This piece joins the rear right leg of a spraying drone to the underside of its frame.

Datum: the flat seat under the frame, at the inner rear of four M5 tapped holes. The holes form a rectangle 76 mm across the drone and 22 mm along it. The seat ends 20 mm behind the rear holes and 7.5 mm ahead of the front ones, where part of the frame comes down below it.

- Leg: a 28 mm tube. Its axis meets the seat 27.2 mm outboard and 7.0 mm forward of the datum. From the seat's normal it leans 24° rearward and 7.3° outward.
- The tube's end is cut square, 16.4 mm down the axis. An M5 bolt crosses it at 38 mm, square to the plane of the bent leg.
- A hard landing puts 660 N upward on the foot, 88 mm behind and 69 mm outboard of where the axis meets the seat.

It gets wet with fertiliser and is hosed daily. The other three corners have their own angles; of this one we need 30,000 a year.

The leg leaves the seat at a compound angle, about 25° in all. A casting gives that angle without machining from solid, so I die-cast it in A380 and paint it.

A 92 × 48 mm plate, 6.5 mm thick, takes the four screws. The landing load puts about 58 N·m on the plate fore and aft, and the plate reaches 19 mm behind the rear screws to bear against the frame. Its side and rear edges slope with the leg, which is the way the die opens. The front edge is square to the seat, 7 mm ahead of the front screws' centres through the whole thickness. If it sloped too, the underside would end only 3.8 mm ahead of them: their 8.5 mm heads would overhang by 0.5 mm and their holes leave 1.0 mm of metal, on the pair that this load pulls. Square, it carries the heads fully and leaves 4.25 mm at the holes. The die's parting line steps down to the underside along this edge, so that it doesn't hook on the half that forms the socket. The socket grows out of the plate along the leg's axis. It is cast with draft, then drilled to 28.25 mm from 16 to 58 mm deep, so 42 mm of tube is held. The wall is about 3.5 mm at the mouth and 4.2 mm at the floor.

Two flats, 16.8 mm from the axis, give the cross bolt's head and nut a square seat; there the wall is down to about 2.4 mm at the mouth. All holes are drilled in a jig.

The part in CadQuery (millimetres):

```python
"""Leg fitting 4, rear right. The origin is where the leg's axis meets the seat, not the datum hole; x points forward, y outboard and z down the leg."""

import math
import cadquery as cq

X, Y, Z = cq.Vector(1, 0, 0), cq.Vector(0, 1, 0), cq.Vector(0, 0, 1)
CENTRE = (0, 38, 542)
HINGE_Y = 276
HINGE_RISE = 69
HINGE_LEAN = 6
BEAM_SEAT = 35.5
RIB_X = (55, 116, 135, 211)
LEG_SCREWS = [(x, y) for x in RIB_X[2:] for y in (-2, 20)]
TRACK = 233
SPLAY = 7
LEG_D = 28
BEND_R = 70
FOOT_Y = 317
RAKE = 18
LEG_GAP, LEG_SOCKET, LEG_BOLT = 16, 58, 38
FITTING_T, FITTING_FLAT = 6.5, 16.8


def sin(degrees):
    return math.sin(math.radians(degrees))


def cos(degrees):
    return math.cos(math.radians(degrees))


def tan(degrees):
    return math.tan(math.radians(degrees))


def turned(profile):
    """A revolved profile of (radius, height) corners."""
    return cq.Workplane("XZ").polyline(profile).close().revolve(360, (0, 0, 0), (0, 1, 0))


def rounded(x0, x1, y0, y1, r, z=0):
    """A rectangle with rounded corners, at a height over its plane."""
    middle = cq.Location(cq.Vector((x0 + x1) / 2, (y0 + y1) / 2, z))
    return cq.Sketch().rect(x1 - x0, y1 - y0).vertices().fillet(r).moved(middle)


# The seat under the end frame; its normal points down
seat_normal = cq.Vector(0, sin(HINGE_LEAN), -cos(HINGE_LEAN))
hinge = cq.Vector(*CENTRE) + cq.Vector(0, -HINGE_Y, HINGE_RISE)
frame_seat = cq.Plane(hinge + seat_normal * BEAM_SEAT, X, seat_normal)

# The leg's centre line in the hoop's plane, and where it meets the seat
hoop = cq.Plane(cq.Vector(TRACK, 0, 0), Y, cq.Vector(cos(SPLAY), 0, sin(SPLAY)))
foot = LEG_D / 2 / cos(SPLAY) + BEND_R
bend = hoop.origin - hoop.xDir * (FOOT_Y + BEND_R / cos(RAKE)) + hoop.yDir * foot
down = hoop.xDir * -sin(RAKE) - hoop.yDir * cos(RAKE)
leg_top = bend + down * ((frame_seat.origin - bend).dot(seat_normal) / down.dot(seat_normal))
place = cq.Plane(leg_top, X.cross(down), down)

# The seat and the bolt's direction in the fitting's coordinates
seat = cq.Plane(place.location.inverse * frame_seat.location)
out = cq.Vector(hoop.zDir.dot(place.xDir), hoop.zDir.dot(place.yDir), 0)

# Socket boss with 1 degree of draft, cut off at the seat
boss = turned([(0, -20), (19, -20), (19 - (LEG_SOCKET + 20) * tan(1), LEG_SOCKET), (0, LEG_SOCKET)])
above = cq.Workplane(cq.Plane(cq.Vector(0, 0, 0), seat.xDir, seat.zDir)).rect(60, 60).extrude(-40)
boss = boss.cut(above)

# Plate, drafted along the leg; the edge by the front screws stands square to the seat
x0, x1, y0, y1 = RIB_X[2] - 8, RIB_X[3] + 8, -27, 21
shift_x = FITTING_T * seat.xDir.z / seat.zDir.z
shift_y = FITTING_T * seat.yDir.z / seat.zDir.z
plate = (
    cq.Workplane(seat)
    .placeSketch(
        rounded(x0, x1, y0, y1, 6),
        rounded(x0 + 0.3 + shift_x, x1 - 0.3 + shift_x, y0, y1 - 0.3 + shift_y, 5.7, FITTING_T),
    )
    .loft(ruled=True)
)

# Cast bore
bore = turned([(0, -20), (11, -20), (12, LEG_GAP), (12.7, LEG_GAP), (13.8, LEG_SOCKET), (0, LEG_SOCKET)])
fitting = boss.union(plate).cut(bore)

# Flats for the bolt
flat = [(FITTING_FLAT - 0.25, LEG_SOCKET), (FITTING_FLAT + 0.05, LEG_BOLT - 8), (20, LEG_BOLT - 11), (20, LEG_SOCKET)]
for way in (out, out * -1):
    plane = cq.Plane(cq.Vector(0, 0, 0), way, way.cross(Z))
    fitting = fitting.cut(cq.Workplane(plane).polyline(flat).close().extrude(12, both=True))

# Leg socket, with the drill's point
socket_r = (LEG_D + 0.25) / 2
socket = turned([(0, LEG_SOCKET), (socket_r, LEG_SOCKET), (socket_r, LEG_GAP), (0, LEG_GAP - 0.6 * socket_r)])

# Bolt hole and screw holes
bolt = cq.Workplane(cq.Plane(Z * LEG_BOLT, Z, out)).circle(5.2 / 2).extrude(20, both=True)
screws = (
    cq.Workplane(seat)
    .pushPoints([(x, -y) for x, y in LEG_SCREWS])
    .circle(5.5 / 2)
    .extrude(FITTING_T + 0.5)
)

result = fitting.cut(socket).cut(bolt).cut(screws)
```
